The frame is the backbone of a 70 kg tunnel robot, 40 a year. Measured from the floor at mid-wheelbase (x right, y forward, z up), it takes four suspension brackets, each on two M6 at x ±120, z 255 and two at x ±163, z 320, 13 mm either side of y ±110, with up to 500 N rising at a wheel 135 mm outside the upright face, or 343 N there and 170 N outward at the floor. A 156 × 320 × 120 mm battery rises through its centre from z 198, two motor drivers lie low at y −242 and 220, a belly box hangs from z 240 on M5 at (±94, ±70) and (±94, ±215), and posts and an electronics tray stand above the brackets out to x ±162; two leads leave for each wheel at z 299, the air is damp, and the cover leaves 396 mm of width. The floor also takes two battery latches on M5 at (0, ±172), the main fuse under it at (46, −183) and a 36 × 22 mm cable way at (−48, −186); the wings take an inertial unit at (170, 15) and the laser scanner's feet on M5 clinch nuts at (±133, 240) and (±133, 260).

The brackets want an upright face and a level one, the drivers a low floor and the posts a high one. One sheet bent four times gives all of these: a tub 240 mm wide with a wing on each side. I laser cut it from 3 mm 5052, which bends at a 3 mm inside radius and welds well to end plates. Powder coating follows welding.

The outward push is the worse case: 343 N × 135 mm + 170 N × 320 mm = 101 N m about the wing. Over the 65 mm between the bolt levels that is 1.5 kN, shared by two M6 in the wall.

The floor has a 160 × 324 mm opening, 2 mm clear of the battery all round. The wings are 388 mm wide overall and taper toward the nose like the cover. All fixing holes are cut in the flat, as are the eight 12.2 mm gland holes for the wheel leads, so the sheet needs no drilling after bending.

The part in build123d (millimetres):

```python
"""Frame."""

import math
from functools import cache
from build123d import *

TYRE_D = 254
WHEELBASE = 500
ARM_LENGTH, ARM_ANGLE, ARM_T, ARM_X = 162, 30, 10, 161
WEB_T, BRACKET_BOLT_Y, BRACKET_BOLT_Z = 14, 13, 47  # above the pivot
FRAME_W, FRAME_Z, WING_Z, FRAME_T = 240, 240, 320, 3
FRAME_INSET = 13
FRAME_END = 310
GLAND_Y = (156, 177)
GLAND_Z = 299
BELLY_BOLT_X = 94
STRAP_Y = 70
BELLY_BOLT_Y = 215
BATTERY = (156, 320, 120)
DOCK_Y = 225
LATCH_Y = 172
BRIDGE_POSTS = (276, 116)
MOUNT_X = 138
MOUNT_Y = (-246, 152)
TRAY_SLOT, TRAY_SLOTS = (36, 22), [(-48, -186), (-4, -218)]  # cable ways over battery bay and rear driver
UNITS = {  # size, pitch of the four M4 holes underneath, places
    "Motor driver": ((140, 80, 32), (120, 60), [(0, -242), (0, 220)]),
    "Inertial unit": ((30, 50, 22), (18, 38), [(170, 15)]),
    "Dock contacts": ((90, 50, 20), (76, 36), [(0, DOCK_Y)]),
    "Computer": ((150, 110, 36), (130, 90), [(-50, 92)]),
    "Router": ((84, 100, 26), (68, 84), [(85, 92)]),
    "Head converter": ((70, 70, 30), (56, 56), [(80, -80)]),
    "Computer converter": ((70, 70, 30), (56, 56), [(-80, -50)]),
    "Contactor": ((50, 60, 34), (36, 46), [(-100, -205)]),
    "Fuse holder": ((66, 26, 22), (52, 14), [(46, -183)]),
    "Terminal block": ((60, 30, 20), (46, 16), [(-92, -130)]),
    "Gas sensor": ((44, 56, 26), (32, 40), [(48, -272)]),
}
SHELL_PLAN = [(174, -363), (207, -322), (207, 115), (137, 361)]
DECK_SCREW_X = 162
DECK_SCREW_Y = (-310, 64)
SCANNER_Y = 250
SCANNER_FOOT_X = 133
SCANNER_FOOT_PITCH = 20
PAN_Y = -60
CLEAR = {2.5: 2.9, 3: 3.4, 4: 4.5, 5: 5.5, 6: 6.6, 8: 9}
CLINCH = {3: (4.2, 6.3, 1.5), 4: (5.4, 7.9, 2), 5: (6.4, 8.7, 2)}  # shank, body, height
AXLE_Z = TYRE_D / 2
PIVOT_Y = WHEELBASE / 2 - ARM_LENGTH * math.cos(math.radians(ARM_ANGLE))
PIVOT_Z = AXLE_Z + ARM_LENGTH * math.sin(math.radians(ARM_ANGLE))
FLOOR_TOP, WING_TOP = FRAME_Z + FRAME_T, WING_Z + FRAME_T
DOWN = (Align.CENTER, Align.CENTER, Align.MAX)
HERE = Pos()


def facing(origin, z, x):
    return Plane(origin, x_dir=x, z_dir=z).location


def ring(pcd, count, start=0):
    return [Rot(0, 0, start + 360 * k / count) * Pos(pcd / 2, 0) for k in range(count)]


def grid(dx, dy):
    return [Pos(i * dx / 2, j * dy / 2) for i in (-1, 1) for j in (-1, 1)]


def points(spots):
    return [Pos(*spot) for spot in spots]


def both(half):
    """A right half and its mirror image, in order round the outline."""
    return [*half, *[(-x, y) for x, y in reversed(half)]]


def on(*levels):
    """Each place of the last list on each place of the lists before it."""
    places = [HERE]
    for level in levels:
        places = [p * q for p in places for q in (level if isinstance(level, list) else [level])]
    return places


def top(z):
    return Pos(0, 0, z)


def unit_holes(*names):
    return [place for name in names for place in on(points(UNITS[name][2]), grid(*UNITS[name][1]))]


CORNERS = {"rear left": (-1, -1), "rear right": (1, -1), "front left": (-1, 1), "front right": (1, 1)}
DECK_HOLES = points(both([(DECK_SCREW_X, y) for y in DECK_SCREW_Y]))
BRIDGE_HOLES = grid(*BRIDGE_POSTS)
POST_HOLES = [*DECK_HOLES, *on(Pos(0, PAN_Y), BRIDGE_HOLES)]
MOUNT_HOLES = points(both([(MOUNT_X, y) for y in MOUNT_Y]))
STRAP_HOLES, BELLY_HOLES = grid(2 * BELLY_BOLT_X, 2 * STRAP_Y), grid(2 * BELLY_BOLT_X, 2 * BELLY_BOLT_Y)
LATCH_HOLES = ring(2 * LATCH_Y, 2, 90)
ENDS = [HERE, Rot(0, 0, 180)]
SCANNER_FEET = [Pos(SCANNER_FOOT_X, s * SCANNER_FOOT_PITCH / 2) for s in (-1, 1)]
BRACKETS = [Pos(0, sy * PIVOT_Y, PIVOT_Z) * Rot(0, 0, 90 - 90 * sx) for sx, sy in CORNERS.values()]
WALL_BOLTS = [facing((FRAME_W / 2, s * BRACKET_BOLT_Y, BRACKET_BOLT_Z), (-1, 0, 0), (0, 1, 0)) for s in (-1, 1)]
WING_BOLTS = [Pos(ARM_X - ARM_T / 2 + WEB_T / 2, s * BRACKET_BOLT_Y, WING_Z - PIVOT_Z) for s in (-1, 1)]
GLANDS = [facing((sx * FRAME_W / 2, sy * y, GLAND_Z), (sx, 0, 0), (0, 1, 0)) for sx, sy in CORNERS.values() for y in GLAND_Y]


def drill(places, d, depth):
    with Locations(*places):
        Cylinder(d / 2, depth, align=DOWN, mode=Mode.SUBTRACT)


def rounded(corners, radius, plane=Plane.XY):
    area = sum(a[0] * b[1] - a[1] * b[0] for a, b in zip(corners, [*corners[1:], corners[0]]))
    with BuildSketch(plane) as outline:
        Polygon(*(corners if area > 0 else corners[::-1]), align=None)
        if radius:
            fillet(outline.vertices(), radius)
    return outline.sketch


def oblong(w, h, radius, centre=(0, 0), plane=Plane.XY):
    return rounded([(centre[0] + x, centre[1] + y) for x, y in both([(w / 2, -h / 2), (w / 2, h / 2)])], radius, plane)


def bent(plane, t, *path):
    """The section of a sheet that lies left of a square path, bent at an inside radius of t."""
    spots = [Vector(*p) for p in path]
    left = [(b - a).normalized().rotate(Axis.Z, 90) * t for a, b in zip(spots, spots[1:])]
    inner = [spots[0] + left[0], *[p + a + b for p, a, b in zip(spots[1:], left, left[1:])], spots[-1] + left[-1]]
    radii = [2 * t if a.cross(b).Z > 0 else t for a, b in zip(left, left[1:])]
    with BuildSketch(plane) as section:
        Polygon(*spots, *inner[::-1], align=None)
        for corner, radius in [*zip(spots[1:], radii), *zip(inner[1:], [3 * t - r for r in radii])]:
            fillet(section.vertices().sort_by_distance(corner)[0], radius)
    return section.sketch


def wing_plan(inset=FRAME_INSET):
    """Follows the shell's wall."""
    with BuildSketch() as plan:
        Polygon(*both(SHELL_PLAN), align=None)
        offset(amount=-inset, kind=Kind.INTERSECTION)
        fillet(plan.vertices(), 8)
    return plan.sketch


@cache
def make_frame():
    """A hat section: the tub holds battery and drivers, the wings roof the wheel arches."""
    half, reach = FRAME_W / 2, SHELL_PLAN[1][0]
    with BuildPart() as frame:
        extrude(bent(Plane.XZ, FRAME_T, (-reach, WING_Z), (-half, WING_Z), (-half, FRAME_Z), (half, FRAME_Z), (half, WING_Z), (reach, WING_Z)), 400, both=True)
        extrude(wing_plan(), 400, mode=Mode.INTERSECT)
        split(bisect_by=Plane.XZ.offset(-FRAME_END))
        extrude(oblong(BATTERY[0] + 4, BATTERY[1] + 4, 4), FLOOR_TOP + 1, mode=Mode.SUBTRACT)
        drill(on([*STRAP_HOLES, *BELLY_HOLES, *LATCH_HOLES], top(FLOOR_TOP)), CLEAR[5], FRAME_T)
        extrude(oblong(*TRAY_SLOT, 8, TRAY_SLOTS[0]), FLOOR_TOP + 1, mode=Mode.SUBTRACT)
        drill(on(unit_holes("Motor driver", "Fuse holder"), top(FLOOR_TOP)), CLEAR[4], FRAME_T)
        drill(on(POST_HOLES, top(WING_TOP)), CLEAR[5], FRAME_T)
        drill(on([*MOUNT_HOLES, *unit_holes("Inertial unit")], top(WING_TOP)), CLEAR[4], FRAME_T)
        drill(on(Pos(0, SCANNER_Y), ENDS, SCANNER_FEET, top(WING_TOP)), CLINCH[5][0], FRAME_T)
        drill(on(BRACKETS, [*WALL_BOLTS, *WING_BOLTS], top(FRAME_T)), CLEAR[6], FRAME_T)
        drill(GLANDS, 12.2, FRAME_T)
    return frame.part


result = make_frame()
```
